Two of these hold the hinge pin at the rear of a laptop stand; that makes 6,000 a year. Taking the base's top rear edge as datum, the pin's axis is 37 mm forward and 20 mm up. The pin is 6 mm in diameter and must not turn or creep in the lug. Its end lies 47 mm from the stand's centre line and should not stick out. An arm and its washer turn against the inner side, so the lug's inner face goes 32.2 mm from the centre line.

The base is 12 mm MDF and may be drilled from below. With 6 kg on the stand, the pin pulls each lug forward with 180 N and upward with 40 N. Indoor use.

The forward pull does the harm: 180 N at 20 mm height tries to peel the lug off the base with 3.6 N·m. A foot 80 mm long and 15 mm thick spreads that to about 0.23 MPa, and the upward pull adds 0.03. MDF splits between its layers at roughly 0.5 MPa, so the glue joint holds, and two screws from below back it up.

The lug is routed flat from 15 mm MDF, which ends just past the pin. The pin hole is 5.9 mm, for a tight fit. The crown is 37 mm high with 14 mm corners, leaving 14 mm of board above the hole. The 2.8 mm pilot holes, 22 and 56 mm from the rear, pass either side of the pin. All edges are eased except those of the glued foot.

CAD program (FreeCAD, mm):

```python
"""Lug."""

import FreeCAD as App
import Part
from FreeCAD import Vector

EASE = 1  # radius on the boards' edges
PIN_TIGHT = 5.9
SCREW_HEAD = 8
COUNTERSINK = 9
PILOT = 2.8
BASE_SCREW_L = 30
LUG_T = 15
BASE_T = 12
PIVOT = (-37, 20)
LUG = [(0, 0), (-26, 37), (-60, 37), (-80, 0)]
LUG_R = 14  # radius on the two upper corners
LUG_SCREWS = (-22, -56)
HEAD_SUNK = (COUNTERSINK - SCREW_HEAD) / 2
BASE_PILOT_DEPTH = BASE_SCREW_L + HEAD_SUNK - BASE_T + 1

outline = Part.makePolygon([Vector(x, y, -LUG_T / 2) for x, y in LUG + LUG[:1]])
lug = Part.Face(outline).extrude(Vector(0, 0, LUG_T))

top = max(y for x, y in LUG)
corners = [
    e
    for e in lug.Edges
    if abs(e.CenterOfMass.z) < 0.01 and e.CenterOfMass.y > top - 0.01
]
lug = lug.makeFillet(LUG_R, corners)

# The outline on both faces, without the edge at Y = 0 by which it is glued.
rims = [
    e
    for e in lug.Edges
    if abs(e.CenterOfMass.z) > LUG_T / 2 - 0.01 and e.CenterOfMass.y > 0.01
]
lug = lug.makeFillet(EASE, rims)

pin_hole = Part.makeCylinder(PIN_TIGHT / 2, LUG_T + 2, Vector(*PIVOT, -LUG_T / 2 - 1))
lug = lug.cut(pin_hole)

# Pilot holes along the middle of the glued edge.
for x in LUG_SCREWS:
    pilot = Part.makeCylinder(
        PILOT / 2, BASE_PILOT_DEPTH, Vector(x, 0, 0), Vector(0, 1, 0)
    )
    lug = lug.cut(pilot)

result = lug
Part.show(result)
```
